The removable lower half of a gripper's clamp is yours. Heights, in mm, run from its underside, where air at 2 bar or slight vacuum must reach finger openings on a 56 circle.

- Upper half: port 12 from 26.5 to 18.5; bore 14.9 to 9.5, O-ring 11.5×2 at its top. Key 2×1.5, 135°, to 21. Pocket 4.1 wide, radius 12, 180°, 14 to 22.5. Ribs above 14, or 15.5 outside 55 across; hub 18.4 and four 14.4 bosses (50 circle, from 0°) above 9.5.
- M4 inserts: four on a 34 circle from 45°, hexagon 7, 14 long, groove 5×2, tops at 17.5, where they meet the upper half's steel sleeves, 7 across.
- Silicone lip, 3.5 thick: pinched to 2.5 beneath a 30° cone, 84 across at 8.3, with 1,200 N; a grip adds 1,150 N. Bead 2.7×6, 72 across, under a ring at 10.5. Collar 3 thick, flush at 88.5.

Washed daily at 60 °C; 2,000 a year.

The rim is loaded all round but held at only four points, so stiffness between them decides the shape. Glass-filled PBT, moulded round the inserts, gives it without solid sections.

A 4 mm floor carries four beams, 2.8 mm thick with their tops at 13.5 mm, that cross at the insert bosses and run out to a ring wall. Four short beams run outward from the bosses. They stay 0.5 mm under the upper half's ribs.

The rim is 82.6 mm across, which brings the collar flush. Its top slopes at 30°, parallel to the cone above. A channel 2.9 mm wide takes the bead behind the rim's ridge.

The spigot, 11.8 mm outside and 9 mm inside, stands on a 14.7 mm collar that carries the O-ring. Its slot clears the key by 0.15 mm a side. The post, with its tip at 22 mm, reaches its pocket 5 mm before the key meets the slot.

Six channels, 0.7 mm deep, keep the air's way open when vacuum pulls the silicone flat.

The part in CadQuery (millimetres):

```python
"""Clamp disc. The lower half, with its underside at z = 0."""

import cadquery as cq
from math import cos, radians, sqrt, tan

HEIGHT = 26.5
RIB = 2  # at the root
DRAFT = 1
FINE_DRAFT = 0.5  # bores, key and spigot
EDGE_R = 0.5
FINE_R = 0.2
ROOT_R = 0.75
BOLT_COUNT = 4
HOUSING_H = 18.2
SCREW_BOSS_D = 12.4  # on both halves
STOP_DEPTH = 9  # where the disc's inserts meet the sleeves
POST_D = 4.2
POST_H = 22
POST_TIP_R = 1
POST_ANGLE = 180
PORT_D = 12
KEY_W = 2
KEY_L = 5.5
KEY_R = 0.3
KEY_ANGLE = 135
GLAND_DEPTH = 8
GLAND_W = 2.7
GROOVE_W = 2.5  # laid out for a silicone lip 3.5 thick with a bead of 2.7 x 6
LAND_ANGLE = 30
DISC_D = 82.6
RIM_R = 2.5
RIM_TOP_R = 1.2
FLOOR = 4
RIM_W = 3.7  # the ridge that the lip's bead hooks behind
BEAD_WALL_D = 67  # inner wall of the bead's channel
BEAD_WALL_W = 2.2
BEAD_WALL_H = 15
BEAM_W = 2.8  # deep ribs that carry the rim's load to the bosses
BEAM_H = 13.5
DISC_RIBS = 8  # low ribs under the housing's hub
DISC_RIB_H = 8.5
SPIGOT_D = 11.8
SPIGOT_BORE = 9
SPIGOT_DEPTH = 2.5
SLOT_PLAY = 0.15
COLLAR_D = 14.7  # carries the O-ring and slides in the gland
OUTLET_R = 1.5
CHANNELS = 6  # air channels under the disc
CHANNEL_W = 5
CHANNEL_DEPTH = 0.7
CHANNEL_RING_D = 56  # over the roots of the fingers
PLENUM_D = 18
SCREW_PCD = 34
SCREW_ANGLE = 45
SCREW_D = 4
SCREW_PITCH = 0.7
INSERT_CHAMFER = 0.3
INSERT_GROOVE_W = 2
INSERT_FOOT = 2  # hexagon beyond the retaining groove
DISC_INSERT = dict(d=SCREW_D, pitch=SCREW_PITCH, flats=7, length=14, full_thread=7.5, drilled=11.5, groove_d=5)
RIM_H = HEIGHT - HOUSING_H - GROOVE_W
STOP_Z = HEIGHT - STOP_DEPTH
BEAM_ASIDE = SCREW_PCD / 2 * cos(radians(SCREW_ANGLE))
SPIGOT_Z = HEIGHT - SPIGOT_DEPTH
COLLAR_Z = HEIGHT - GLAND_DEPTH - GLAND_W


def lean(length, angle=FINE_DRAFT):
    """How far a face at this angle runs sideways over its length."""
    return length * tan(radians(angle))


def section(corners):
    """A closed outline through corners (u, v), or (u, v, radius) where they are rounded."""
    points = [corner[:2] for corner in corners]
    sketch = cq.Sketch().polygon(points + points[:1]).reset()
    for u, v, radius in (corner for corner in corners if len(corner) == 3):
        sketch = sketch.vertices(cq.selectors.NearestToPointSelector((u, v, 0))).fillet(radius).reset()
    return sketch


def rib_section(middle, width, root, tip):
    """A drafted rib with a rounded tip, from one height to another."""
    half = width / 2 - lean(abs(tip - root), DRAFT)
    return section([(middle - width / 2, root), (middle - half, tip, EDGE_R),
                    (middle + half, tip, EDGE_R), (middle + width / 2, root)])


def revolved(profile):
    """A profile of radii and heights, turned about the disc's axis."""
    return cq.Workplane("XZ").placeSketch(profile).revolve(360, (0, 0, 0), (0, 1, 0))


def around(body, radius, count, angle=0, rotate=True):
    """Copies of a body, evenly spaced on a circle."""
    shape = body.val()
    return (
        cq.Workplane("XY")
        .polarArray(radius, angle, 360, count, rotate=rotate)
        .eachpoint(lambda place: shape.moved(place))
    )


def rib_star(count, start, end, root, tip, angle=0, aside=0, width=RIB):
    """Ribs evenly spaced over a turn, from start to end along a radius or so far aside of it."""
    rib = (
        cq.Workplane("YZ", origin=(start, 0, 0))
        .placeSketch(rib_section(aside, width, root, tip))
        .extrude(end - start)
    )
    return around(rib, 0, count, angle)


def inside_corners(body, where=lambda point: True):
    """The edges at which two faces meet in a hollow; where picks them by their middles."""
    part = body.val()
    hollows = []
    for edge in part.Edges():
        middle = edge.positionAt(0.5)
        if not where(middle):
            continue
        faces = edge.ancestors(part, "Face").Faces()
        across = faces[0].normalAt(middle) - faces[-1].normalAt(middle)
        if across.Length > 0.1 and part.isInside(middle + across.normalized() * FINE_R):
            hollows.append(edge)
    return hollows


def boss(diameter, root, tip, radius=EDGE_R):
    """A drafted round boss with a rounded end, from one height to another."""
    return revolved(section([(0, root), (diameter / 2, root),
                             (diameter / 2 - lean(abs(tip - root), DRAFT), tip, radius), (0, tip)]))


def grooved_blank(flats, length, groove_d, **_):
    """The outside of a disc insert: the hexagon takes the screw's torque, the groove the lip's force."""
    end = flats / 2 - INSERT_CHAMFER
    groove = (
        cq.Workplane("XY", origin=(0, 0, INSERT_FOOT - length))
        .circle(flats)
        .circle(groove_d / 2)
        .extrude(INSERT_GROOVE_W)
    )
    chamfer = revolved(section([(end, -length), (end + INSERT_FOOT, -length),
                                (end + INSERT_FOOT, INSERT_FOOT - length)]))
    return (
        cq.Workplane("XY")
        .polygon(6, flats / cos(radians(30)))
        .extrude(-length)
        .cut(groove)
        .cut(chamfer)
    )


def land_z(r):
    """Height of the rim's land over the disc's underside at a radius."""
    return RIM_H + lean(DISC_D / 2 - r, LAND_ANGLE)


rim_out, rim_in = DISC_D / 2 - lean(RIM_H), DISC_D / 2 - RIM_W
beam_reach = sqrt((BEAD_WALL_D / 2) ** 2 - BEAM_ASIDE ** 2)
slot_z = HEIGHT - KEY_L - 2 * SLOT_PLAY
slot_top = KEY_W / 2 + SLOT_PLAY
slot_floor = slot_top - lean(SPIGOT_Z - slot_z)
disc = revolved(section([
    # floor and rim
    (SPIGOT_BORE / 2 + lean(SPIGOT_Z), 0),
    (DISC_D / 2, 0, RIM_R),
    (rim_out, land_z(rim_out), RIM_TOP_R),
    (rim_in, land_z(rim_in), EDGE_R),
    (rim_in - lean(land_z(rim_in) - FLOOR, DRAFT), FLOOR, ROOT_R),
    # collar and spigot
    (COLLAR_D / 2 + lean(COLLAR_Z - FLOOR), FLOOR),
    (COLLAR_D / 2, COLLAR_Z, FINE_R),
    (SPIGOT_D / 2 + lean(SPIGOT_Z - COLLAR_Z), COLLAR_Z, FINE_R),
    (SPIGOT_D / 2, SPIGOT_Z, EDGE_R),
    (SPIGOT_BORE / 2, SPIGOT_Z, KEY_R),
]))

# bead wall, bosses, beams, ribs and clocking post
disc = (
    disc.union(revolved(rib_section(BEAD_WALL_D / 2, BEAD_WALL_W, FLOOR, BEAD_WALL_H)))
    .union(around(boss(SCREW_BOSS_D, FLOOR, STOP_Z), SCREW_PCD / 2, BOLT_COUNT, SCREW_ANGLE))
    .union(rib_star(BOLT_COUNT, -beam_reach, beam_reach, FLOOR, BEAM_H, aside=BEAM_ASIDE, width=BEAM_W))
    .union(rib_star(BOLT_COUNT, SCREW_PCD / 2, BEAD_WALL_D / 2, FLOOR, BEAM_H, SCREW_ANGLE, width=BEAM_W))
    .union(rib_star(DISC_RIBS, COLLAR_D / 2 - EDGE_R, BEAM_ASIDE, FLOOR, DISC_RIB_H))
    .union(around(boss(POST_D, FLOOR, POST_H, POST_TIP_R), BEAM_ASIDE, 1, POST_ANGLE))
)
disc = disc.newObject(inside_corners(disc)).fillet(ROOT_R)

# slot for the housing's key
slot = (
    cq.Workplane("YZ")
    .placeSketch(section([
        (-slot_top - KEY_R, SPIGOT_Z), (-slot_top, SPIGOT_Z - KEY_R), (-slot_floor, slot_z, KEY_R),
        (slot_floor, slot_z, KEY_R), (slot_top, SPIGOT_Z - KEY_R), (slot_top + KEY_R, SPIGOT_Z),
    ]))
    .extrude(PORT_D)
    .rotate((0, 0, 0), (0, 0, 1), KEY_ANGLE)
)
disc = disc.cut(slot)

# air channels, which the finger unit can't shut under vacuum
spoke = cq.Workplane("XY").box(CHANNEL_RING_D / 2, CHANNEL_W, CHANNEL_DEPTH, centered=(True, True, False))
channels = (
    cq.Workplane("XY")
    .circle((CHANNEL_RING_D + CHANNEL_W) / 2)
    .circle((CHANNEL_RING_D - CHANNEL_W) / 2)
    .extrude(CHANNEL_DEPTH)
    .union(around(spoke, CHANNEL_RING_D / 4, CHANNELS))
    .union(cq.Workplane("XY").circle(PLENUM_D / 2).extrude(CHANNEL_DEPTH))
    .edges("|Z")
    .filter(lambda e: e.Center().Length < CHANNEL_RING_D / 2)
    .fillet(OUTLET_R)
    .rotate((0, 0, 0), (0, 0, 1), SCREW_ANGLE)
)
disc = disc.cut(channels)
disc = disc.newObject(inside_corners(disc, lambda point: point.z < RIM_R)).fillet(EDGE_R)
disc = disc.edges(
    cq.selectors.BoxSelector(
        (-SPIGOT_D / 2, -SPIGOT_D / 2, 0), (SPIGOT_D / 2, SPIGOT_D / 2, RIM_R), boundingbox=True
    )
).fillet(OUTLET_R)

# room of the moulded-in metal
blank = grooved_blank(**DISC_INSERT).translate((0, 0, STOP_Z))
disc = disc.cut(around(blank, SCREW_PCD / 2, BOLT_COUNT, SCREW_ANGLE, rotate=False))

result = disc
```
